The upper arms of our yellow show robot have flat sheet panels, and each needs something that looks like a machine's pivot at its lower screw. It is mostly for the eye, but it also spreads that screw's clamping on the sheet.

Datum is the panel's outer face at the screw's axis. The panel is 1.52 mm aluminium with a 5.5 mm hole. Behind it is a hexagonal spacer, 8 mm across flats, with an M5 thread 12 mm deep. The screw is an M5 × 12 button head, 9.5 mm across and 2.75 high, which should not stand proud. Up to 15 mm of height is free, and at least 30 mm around the axis.

The only load is the screw's own. Paint matches the panel. Four a year.

Four small round pieces a year are a short job on the lathe, and 6061-T6 bar takes the same paint as the panel.

The boss is a disc 46 mm across and 8 high. A 4 mm chamfer round its outer edge makes it read as the cap of a pivot and leaves no sharp corner on a moving arm. A 22 mm recess goes down to a 3 mm floor with a 5.5 mm hole. The screw's head sits in it, 2.25 mm below the rim, with room for a key.

The floor's thickness follows from the screw: 12 − 3 − 1.52 leaves 7.5 mm in the thread, one and a half diameters. The flat back lies on the sheet over the full 46 mm, less the hole, but it clamps only close round the screw. Through the 3 mm floor the head's pressure could widen at about 30 degrees a side, from 9.5 to some 13 mm, but the spacer behind the sheet is just 8 mm across flats, and from there it widens through the 1.52 mm sheet to only 9.8 mm. The bare head would clamp about as widely, so as drawn the boss does not spread the clamping as the brief asks. A steel washer 5.3 × 15 × 1.5 must go between spacer and sheet: the pressure then covers some 9.7 mm at the sheet's back and 11.5 mm at its front, and 12 − 3 − 1.52 − 1.5 still leaves 6 mm in the thread. The panel's upper spacer gets the same washer, so that the panel stays parallel to the arm. Farther out the boss only backs the sheet when something pulls it outward.

The part in FreeCAD (millimetres):

```python
"""Panel boss."""

import FreeCAD as App
import Part
from FreeCAD import Vector

CLEAR = {3: 3.4, 4: 4.5, 5: 5.5, 6: 6.6, 8: 9, 10: 11, 12: 13.5}


def chamfered(profile):
    """The corners of a turned profile (diameter, z); a third number chamfers that corner. Gives points on the XZ plane."""
    corners, out = [Vector(p[0] / 2, 0, p[1]) for p in profile], []
    for k, p in enumerate(profile):
        ways = [(corners[n % len(corners)] - corners[k]).normalize() * p[2] for n in (k - 1, k + 1)] if len(p) > 2 else [Vector()]
        out += [corners[k] + way for way in ways]
    return out


def turned(profile):
    """Revolves a profile about z."""
    points = chamfered(profile)
    half = Part.Face(Part.makePolygon(points + [points[0]]))
    return half.revolve(Vector(0, 0, 0), Vector(0, 0, 1), 360)


PANEL_BOSS = [(CLEAR[5], 0), (46, 0), (46, 8, 4), (22, 8), (22, 3), (CLEAR[5], 3)]

result = turned(PANEL_BOSS)
Part.show(result)
```
